Background: a train of four gears in a straight line carries torque along a plastic arm. Two of them only pass it on, and one design must serve both places.

- Driving gear: module 0.8, 20 teeth, 18 mm from the nearer idler.
- The two idlers: 20 mm apart.
- Driven gear: module 0.8, 35 teeth, 24 mm from the other idler.
- Pressure angle 20°; the end gears are 3 mm wide.
- Each idler turns on a fixed 6 mm steel pin, with a bought polymer bush 6 x 8 x 3 mm pressed into the gear.
- The arm's inside is 23 mm wide and 3.4 mm deep.
- Tooth force: up to 107 N at each mesh, in both directions, at a few turns a minute for hours a day; 125 N standing still.
- Grease, dry rooms.
- 4,000 a year are needed.

Two equal gears 20 mm apart at module 0.8 have 25 teeth each, and the 18 and 24 mm distances agree. The tip circle is 21.6 mm, so 0.7 mm stays free on each side of the arm.

An idler is loaded at two opposite meshes, and both tooth forces push the same way on its pin: at worst 2 x 125 = 250 N. Over the bush's 6 x 3 mm that is 14 MPa, which a slow polymer bush bears. The gear is therefore as wide as the bush, 3 mm, and needs no hub.

Against the small driving gear the flanks see up to about 950 MPa running, at 107 N, and 1,025 MPa standing still, at 125 N, so the steel is 16MnCr5 with a hard case. Hardening moves the bore slightly, so the 8 mm seat is ground afterwards; the bush then presses in evenly and the teeth run true. A 0.3 mm chamfer at both mouths leads the bush in. Both faces are alike, so it fits either way round.

The model, in CadQuery:

```python
"""Arm idler."""

import math
import cadquery as cq

ARM_IDLER = (0.8, 25)
PRESSURE_ANGLE, BACKLASH = 20, 0.05
ARM_GEAR_W = 3
GEAR_EDGE = 0.3
BUSH_D = 8


def teeth(gear):
    """Involute outline, with a tooth on +X."""
    module, count = gear
    pitch = module * count / 2
    base, tip, root = pitch * math.cos(math.radians(PRESSURE_ANGLE)), pitch + module, pitch - 1.25 * module
    involute = lambda r: math.tan(a := math.acos(min(base / r, 1))) - a
    half = lambda r: math.degrees((math.pi * module / 2 - BACKLASH) / (2 * pitch) + involute(pitch) - involute(r))
    at = lambda r, angle: (r * math.cos(math.radians(angle)), r * math.sin(math.radians(angle)))
    foot = max(base, root)
    outline = cq.Workplane("XY").moveTo(*at(root, -half(foot)))
    for a in (k * 360 / count for k in range(count)):
        if foot > root:
            outline = outline.lineTo(*at(foot, a - half(foot)))
        outline = (
            outline
            .threePointArc(at(pitch, a - half(pitch)), at(tip, a - half(tip)))
            .threePointArc(at(tip, a), at(tip, a + half(tip)))
            .threePointArc(at(pitch, a + half(pitch)), at(foot, a + half(foot)))
        )
        if foot > root:
            outline = outline.lineTo(*at(root, a + half(foot)))
        outline = outline.threePointArc(at(root, a + 180 / count), at(root, a + 360 / count - half(foot)))
    return outline.close()


gear = ARM_IDLER
width = ARM_GEAR_W

wheel = teeth(gear).extrude(width).faces(">Z").workplane(origin=(0, 0, width)).hole(BUSH_D)

# Chamfers both mouths of the bore.
mouths = cq.selectors.BoxSelector((-BUSH_D / 2, -BUSH_D / 2, -1), (BUSH_D / 2, BUSH_D / 2, width + 1))
wheel = wheel.faces("<Z or >Z").edges(mouths).chamfer(GEAR_EDGE)

result = wheel
```
